The second stage of a small air ejector draws through two opposite windows, and these must shut by themselves once the vacuum outside them is deeper than inside. The part sits on a nozzle's hub, 5.2 mm across and 1.8 mm long, with two flats 4.6 mm apart. Measured from the flange behind that hub, each window runs from 2.4 to 6.6 mm and is 4 mm wide. The round chamber about it tapers from 7.0 to 6.8 mm and ends at 8 mm; at right angles to the windows it has flats 5.5 mm apart, which slope in from 2 mm and reach their full depth at 4 mm. Beyond the hub the nozzle is 4 mm thick. No air may pass between hub and chamber wall. The parts work indoors at up to 80 kPa, and 3,000 are used a year.

One soft piece can be both valve and seal. Silicone bends at a small pressure difference, and a shut mould presses the whole shape at once.

The ring has a 5 mm bore with flats 4.4 mm apart, so it is stretched over the hub and cannot turn on it. A 7.2 mm bead round its first millimetre is squeezed by a fifth between hub and chamber. That seals the gap, and centres the nozzle as well.

Two flaps grow from the ring, each 100 degrees wide and 0.9 mm thick. They reach from 1.8 to 7.4 mm, but a chamfer takes the last 0.4 mm off the face that seals, so they overlap each window by 0.6 mm at the root and 0.4 at the tip. Across, they are 5.2 mm wide: 0.6 mm over the window on either side, and still clear of the chamber's flats. When air comes in they curl towards the nozzle; deeper vacuum outside presses them onto the windows.

The part in FreeCAD (millimetres):

```python
"""Flap sleeve."""

from math import cos, radians, sin, sqrt
import FreeCAD as App
import Part
from FreeCAD import Vector

LEAD_IN = 0.4
CHAMBER_D = 6.8
STAGE_HUB = 1.8
SLEEVE_BORE, SLEEVE_BEAD_D, SLEEVE_BEAD_L = 5, 7.2, 1
HUB_FLAT = 0.3
FLAP_L = 5.6
FLAP_ARC = 100


def polar(radius, angle):
    return radius * cos(radians(angle)), radius * sin(radians(angle))


def turned(*profile):
    """A solid of revolution about z, from its (radius, z) corners."""
    points = [Vector(0, radius, z) for radius, z in profile]
    face = Part.Face(Part.makePolygon(points + points[:1]))
    return face.revolve(Vector(0, 0, 0), Vector(0, 0, 1), 360)


def hub_outline(d):
    """The second nozzle's hub, or the flap sleeve's bore: two flats clock the flaps."""
    y = d / 2 - HUB_FLAT
    x = sqrt((d / 2) ** 2 - y ** 2)
    return Part.Face(Part.Wire([
        Part.Arc(Vector(x, -y, 0), Vector(d / 2, 0, 0), Vector(x, y, 0)).toShape(),
        Part.LineSegment(Vector(x, y, 0), Vector(-x, y, 0)).toShape(),
        Part.Arc(Vector(-x, y, 0), Vector(-d / 2, 0, 0), Vector(-x, -y, 0)).toShape(),
        Part.LineSegment(Vector(-x, -y, 0), Vector(x, -y, 0)).toShape(),
    ]))


r, bead, tip = CHAMBER_D / 2, SLEEVE_BEAD_D / 2, STAGE_HUB + FLAP_L
sleeve = turned((0, 0), (bead, 0), (bead, SLEEVE_BEAD_L), (r, STAGE_HUB - 0.2), (r, tip - LEAD_IN), (r - LEAD_IN, tip), (0, tip))
sleeve = sleeve.cut(hub_outline(SLEEVE_BORE).extrude(Vector(0, 0, tip)))

corners = [(0, 0), polar(CHAMBER_D, FLAP_ARC / 2), polar(CHAMBER_D, 180 - FLAP_ARC / 2), (0, 0)]
gap = Part.Face(Part.makePolygon([Vector(x, y, STAGE_HUB) for x, y in corners]))
gap = gap.extrude(Vector(0, 0, FLAP_L))
for angle in (0, 180):
    sleeve = sleeve.cut(gap.rotated(Vector(0, 0, 0), Vector(0, 0, 1), angle))

result = sleeve
Part.show(result)
```
